The bulkhead is the block in the middle of a small rover's front axle: both lower suspension arms hinge on it, and the shock tower stands on it. Datum: the middle of its seat on the frame's floor plate; x rearward, z up.

- Floor plate: four M3 screws from below at x = ±8, y = ±6.5, reaching 4.5 mm above the seat; a 5.3 mm locating hole at the datum, 3.5 mm deep.
- Arms: 3 mm pins along x at y = ±15, z = 5.5; each fork leaves 26.5 mm.
- Tower: a flat plate whose rear face is at x = -13, with M3 screws at y = ±6, z = 19.5 and 3.05 mm dowel holes at y = ±13.5, same height.

In a fall each pin pulls outward with about 240 N, and the tower pulls up with 340 N acting at x = 4.5. Gravel dust, no rain. 20 a year.

Holes enter this block from below and from the front, and two long bores run through it, so I sinter it from PA12. The hinge bores and dowel seats are then reamed in one jig, which keeps arms and tower square to each other.

The block is 26 mm long, leaving 0.5 mm of play in the forks, and 10.5 mm high. Round bosses of 9 mm surround the 3.1 mm hinge bores. The pins run directly in the nylon: 240 N over 3.1 x 26 mm is 3 MPa.

At the front an upstand 36 mm wide and 7 mm thick takes the tower. The tower's pull acts 14 mm behind the upstand's middle, so its root sees 4.8 N m. It joins the block over less than 30 mm of its width, which makes about 20 MPa, and a thin triangular rib behind helps. Two dowels, pressed into 2.95 mm holes, locate the tower, so its screws only clamp.

Below, a 5 mm spigot finds the floor plate's hole, and four 4 mm holes take threaded inserts, because screws cut straight into nylon wear out.

The model, in FreeCAD:

```python
"""Bulkhead. The middle of its seat, the brief's datum, lies at (0, 0, 27.5)."""

import FreeCAD as App
import Part
from FreeCAD import Vector

LEFT, RIGHT = -1, 1
SIDES = (LEFT, RIGHT)
M3 = 3
M3_CLEAR = 3.4
FLOOR_Z = 24
FLOOR_T = 3.5
BULKHEAD_L, BULKHEAD_TOP, UPSTAND_T, UPSTAND_W, UPSTAND_TOP, SPIGOT_D = 26, 38, 7, 36, 54, 5
BULKHEAD_SCREWS = [(x, y) for x in (-8, 8) for y in (-6.5, 6.5)]
TOWER_BOLT_Y, TOWER_BOLT_Z = 6, 47
DOWEL_Y = 13.5
DOWEL_PRESS = 2.95
ARM_Y = 15
ARM_Z = 33
HINGE_R = 4.5
PIN_BORE = 3.1

X = Vector(1, 0, 0)

bottom, front = FLOOR_Z + FLOOR_T, -BULKHEAD_L / 2

block = Part.makeBox(BULKHEAD_L, 2 * ARM_Y, BULKHEAD_TOP - bottom, Vector(front, -ARM_Y, bottom))
block = block.makeFillet(1, [e for e in block.Edges if e.BoundBox.XLength > 1])
hinges = [Part.makeCylinder(HINGE_R, BULKHEAD_L, Vector(front, side * ARM_Y, ARM_Z), X) for side in SIDES]

upstand = Part.makeBox(UPSTAND_T, UPSTAND_W, UPSTAND_TOP - BULKHEAD_TOP, Vector(front, -UPSTAND_W / 2, BULKHEAD_TOP))
upstand = upstand.makeFillet(4, [e for e in upstand.Edges
                                 if e.BoundBox.XLength > 1 and e.CenterOfMass.z > UPSTAND_TOP - 1])

rib = Part.Face(Part.makePolygon([
    Vector(front + UPSTAND_T, -1.2, BULKHEAD_TOP),
    Vector(-front - 2, -1.2, BULKHEAD_TOP),
    Vector(front + UPSTAND_T, -1.2, UPSTAND_TOP - 1),
    Vector(front + UPSTAND_T, -1.2, BULKHEAD_TOP),
])).extrude(Vector(0, 2.4, 0))

spigot = Part.makeCylinder(SPIGOT_D / 2, 1.5, Vector(0, 0, bottom - 1.5))
spigot_tip = Part.makeCone(SPIGOT_D / 2 - 0.5, SPIGOT_D / 2, 0.5, Vector(0, 0, bottom - 2))

bulkhead = block.multiFuse(hinges + [upstand, rib, spigot, spigot_tip]).removeSplitter()

holes = [Part.makeCylinder((M3 + 1) / 2, 6, Vector(x, y, bottom)) for x, y in BULKHEAD_SCREWS]
for side in SIDES:
    holes += [
        Part.makeCylinder(PIN_BORE / 2, BULKHEAD_L, Vector(front, side * ARM_Y, ARM_Z), X),
        Part.makeCylinder(M3_CLEAR / 2, UPSTAND_T, Vector(front, side * TOWER_BOLT_Y, TOWER_BOLT_Z), X),
        Part.makeCylinder(DOWEL_PRESS / 2, UPSTAND_T, Vector(front, side * DOWEL_Y, TOWER_BOLT_Z), X),
    ]

result = bulkhead.cut(holes)
Part.show(result)
```
